Background: a gearmotor turns a disc brush under a floor-cleaning robot, and the brush must come off by a straight pull. This part joins the two.

Interfaces, measured down from the shaft's shoulder:
- Shaft 16 mm, ending 23.8 mm down, with an M6 thread in its end and a 5 × 5 × 16 key to DIN 6885, 3 to 19 mm down. A centring cone, 33 mm across, is screwed on below.
- The brush's steel ring, 112 mm outside and 34 mm bore, seats 24 mm down. It has three 11 mm holes on a 76 mm circle.
- Pointed drive pins with M6 threads 8 mm long, and magnets 20 × 5 mm, are available.

Loads: 7 N m, 14 at peak, 200 rpm, 162 N upward. Water and detergent.

Quantity: 2,400 a year.

A straight pull rules out screws and bayonets. Three pins carry the torque and three magnets hold the brush up. At 14 N m each pin sees about 14 / 0.038 / 3 = 123 N.

The hub is a round body, so I turn it from 6061-T6 bar. It has a 36 mm boss under the shaft's shoulder and a flange 100 mm across and 10 mm thick, which backs the brush's ring. The whole is 24 mm long, 0.2 mm more than the shaft, so the end screw clamps the hub and not the shaft's end.

The key bears on 11 mm of straight flank, 2 mm high: 14 N m / 8 mm over 22 mm² is 80 MPa, well within this alloy. The M6 threads go right through the flange. The magnets sit flush in pockets 5 mm deep on a 70 mm circle, midway between the pins, and leave 5 mm of metal to the rim.

CAD program (CadQuery, mm):

```python
"""Brush hub. z points up, and the shaft's shoulder is at z = -7."""

import cadquery as cq

MAGNET = (20, 5)
KEY_W = 5
KEYWAY_DEPTH = 2.3
# radius, start angle, angle, count
DRIVE_STUDS = (76 / 2, 0, 360, 3)
HUB_MAGNETS = (70 / 2, 60, 360, 3)
# corners (diameter, z)
BRUSH_HUB = [(16, -30.5), (16, -7.5), (17, -7), (35, -7), (36, -7.5), (36, -21), (99, -21), (100, -21.5), (100, -30.5), (99, -31), (17, -31)]


def keyway(d, z0, z1):
    """DIN 6885 keyway 5 wide in a bore."""
    return cq.Workplane("XY", origin=(0, 0, z0)).box(
        d / 2 + KEYWAY_DEPTH, KEY_W, z1 - z0, centered=(False, True, False)
    )


underside = cq.Workplane("XY", origin=(0, 0, -31))

hub = (
    cq.Workplane("XZ")
    .polyline([(d / 2, z) for d, z in BRUSH_HUB])
    .close()
    .revolve(360, (0, 0, 0), (0, 1, 0))
    .cut(keyway(16, -32, -6))
    .copyWorkplane(underside)
    .polarArray(*DRIVE_STUDS)
    .circle(6 / 2)
    .cutBlind(10)
    .copyWorkplane(underside)
    .polarArray(*HUB_MAGNETS)
    .circle((MAGNET[0] + 0.1) / 2)
    .cutBlind(MAGNET[1])
)

result = hub
```
